A turntable that slews a palletizer's column needs something to hit at the end of its swing. Design that piece; it hangs under the turntable and travels with it.

Take the turntable's underside as datum. The fixed deck lies 55 below. Two rubber-like buffers, 50 in diameter, meet the piece squarely, centred 28 below the datum at radii of 160 and 212. The turntable's central hole has a radius of 129, and the slewing ring's bore one of 250.

At the stop 250 J arrive; reckon with about 17 kN over both buffers. Two inductive sensors of 18 diameter, flush with the deck at radius 186, must also see the piece. They sense up to 8 mm.

The turntable is 25 thick, and nothing may stand above it. We build 20 machines a year.

This is a solid block that takes a blow from either side and doubles as a sensor target, so sawn flat bar in S235, zinc-plated, is enough.

It is 104 long, centred at radius 186. That spans 134 to 238 and covers the width of both buffers. Its height of 50 leaves 5 mm over the deck, inside the sensors' range of 8. It is 30 thick, wider than the 18 mm sensor face.

The blow acts 28 below the joint: 17 kN × 28 mm = 476 N m. About the block's edge, 15 mm from the screws, that is 32 kN, or 11 kN for each of three M12 screws. Their heads are sunk 12.5 into the turntable, so M12×35 screws reach 22.5 into the block's 28 mm deep threads.

Two 10 mm dowels between the screws take the shear, 8.5 kN each or about 108 MPa. Their holes are reamed together with the turntable's, so that both share the load.

The part in FreeCAD (millimetres):

```python
"""Stop dog."""

import FreeCAD as App
import Part
from FreeCAD import Vector


def grid(us, vs):
    return [(u, v) for u in us for v in vs]


def both(size):
    return (-size, size)


DOG = (30, 104, 50)
DOG_SCREWS, DOG_DOWELS = grid((0,), (-38, 0, 38)), grid((0,), both(19))


def bore(shape, span, d, points):
    height = max(span) - min(span)
    return shape.cut([Part.makeCylinder(d / 2, height, Vector(x, y, min(span))) for x, y in points])


piece = Part.makeBox(*DOG, Vector(-DOG[0] / 2, -DOG[1] / 2, -DOG[2]))
piece = bore(piece, (-28, 0), 12, DOG_SCREWS)
piece = bore(piece, (-DOG[2], 0), 10, DOG_DOWELS)

result = piece
Part.show(result)
```
